Housing for the pan drive of a hanging camera head. Datum: pan axis and the case's top face; x runs along the head's arm.

- Shaft bearings: two of 35 × 47 × 7 mm, with a 21 mm spacer between them, put in from below. The shaft leaves through the top, 42 mm across.
- Motor: stands on a plate that closes the case from below. Gearbox 58 × 40 × 33 mm, output shaft at x 98.8, tail 106 mm beyond it, 4 mm of slide for the belt.
- Side plates: 108 mm apart, M4 screws 20 mm below the top at x −44, 43, 129 and 208.
- A sealed cover meets the end at x 220, with M3 screws at y ±42, 10 mm down.
- Room: up to 70 mm ahead of the axis and 45 mm deep.
- Load: 18 kg hanging, 14 N m about the axis.
- Outdoors; 60 a year.

I mill the case from 6061 plate as a tray open at the bottom, so bearings and motor all go in from one side. Cutting both bearing seats as one 47 mm bore keeps them in line.

The bearing stack is 7 + 21 + 7 = 35 mm. With a 3 mm floor the case is 38 mm deep, and the 33 mm gearbox keeps 2 mm of air. The floor's 43 mm hole leaves a 2 mm ledge on the outer ring. The head hangs from that ledge: 177 N on about 280 mm².

A 60 mm boss stands round the bearings. The walls are 4 mm thick, too thin for threads, so posts grow inward beside every side screw. They take its M4 thread and another from below for the closing plate, and leave 70 mm between them for the motor. The case runs from 56 mm ahead of the axis to x 220, which leaves 11 mm behind the motor's tail. Pocket corners have 7 mm radii for the cutter.

The part in FreeCAD (millimetres):

```python
"""Pan case."""

import FreeCAD as App
import Part
from FreeCAD import Vector

HEAD_BEARING = (35, 47, 7)
CASE_FRONT, CASE_REAR, CASE_W, CASE_H = -56, 220, 108, 38
LEG_INNER = 141
CASE_WALL, CASE_FLOOR, CASE_BOSS, CASE_LIP = 4, 3, 30, 43
POST_INSET, POST_BESIDE, POST_Y, CASE_SCREW_Z, CASE_END_Z = 12, 43, 42, -20, -10
PITCH = {3: 0.5, 4: 0.7, 5: 0.8, 6: 1, 8: 1.25, 10: 1.5, 12: 1.75, 16: 2}
TAP_DRILL = {3: 2.5, 4: 3.3, 5: 4.2, 6: 5, 8: 6.8, 10: 8.5, 12: 10.2, 16: 14}
X, Y, Z = Vector(1, 0, 0), Vector(0, 1, 0), Vector(0, 0, 1)
SIDES = (-1, 1)


def spot(x, y, z, way=Z):
    """A place on a face, with its z axis along the face's normal."""
    return App.Placement(Vector(x, y, z), App.Rotation(Z, way))


def drill(part, places, d, depth):
    hole = Part.makeCylinder(d / 2, depth, Vector(0, 0, -depth))
    return part.cut([hole.transformed(place.toMatrix()) for place in places])


def tap(part, places, d, depth):
    """Blind threads; the tap drill goes three pitches deeper."""
    part = drill(part, places, d, depth)
    return drill(part, places, TAP_DRILL[d], depth + 3 * PITCH[d])


def lead_in(part, places, d, size=0.5):
    cone = Part.makeCone(d / 2 - 0.1, d / 2 + size, size + 0.1, Vector(0, 0, -size - 0.1))
    return part.cut([cone.transformed(place.toMatrix()) for place in places])


class Drive:
    """What differs between the head's pan and tilt drives; shaft, bearings, clutch, pulleys and motor are the same. Only the pan drive is made here."""

    def __init__(self, rear, third_post):
        self.rear = rear
        self.third_post = third_post

    @property
    def posts(self):
        return CASE_FRONT + POST_INSET, POST_BESIDE, self.third_post, self.rear - POST_INSET

    @property
    def screws(self):
        return [(x, side * POST_Y) for x in self.posts for side in SIDES]


PAN = Drive(rear=CASE_REAR, third_post=LEG_INNER - POST_INSET)


def drive_case(drive):
    length, depth = drive.rear - CASE_FRONT, CASE_H - CASE_FLOOR
    part = Part.makeBox(length, CASE_W, CASE_H, Vector(CASE_FRONT, -CASE_W / 2, -CASE_H))

    pocket = Part.makeBox(length - 2 * CASE_WALL, CASE_W - 2 * CASE_WALL, depth,
                          Vector(CASE_FRONT + CASE_WALL, -CASE_W / 2 + CASE_WALL, -CASE_H))
    post_w = 2 * (CASE_W / 2 - POST_Y + 7)
    pocket = pocket.cut([
        Part.makeBox(16, post_w, depth, Vector(x - 8, side * CASE_W / 2 - post_w / 2, -CASE_H))
        for x in drive.posts for side in SIDES
    ])
    pocket = pocket.makeFillet(7, [e for e in pocket.Edges if e.BoundBox.ZLength > depth / 2])
    pocket = pocket.cut(Part.makeCylinder(CASE_BOSS, depth, Vector(0, 0, -CASE_H)))
    part = part.cut(pocket)

    part = drill(part, [spot(0, 0, -CASE_H, -Z)], HEAD_BEARING[1], depth)
    part = drill(part, [spot(0, 0, 0)], CASE_LIP, CASE_FLOOR)
    part = lead_in(part, [spot(0, 0, -CASE_H, -Z)], HEAD_BEARING[1])
    part = tap(part, [spot(x, y, -CASE_H, -Z) for x, y in drive.screws], 4, 9)
    part = tap(part, [spot(x, side * CASE_W / 2, CASE_SCREW_Z, Y * side) for x in drive.posts for side in SIDES], 4, 9)
    return part


part = drive_case(PAN)
part = tap(part, [spot(CASE_REAR, side * POST_Y, CASE_END_Z, X) for side in SIDES], 3, 7)

result = part.removeSplitter()
Part.show(result)
```
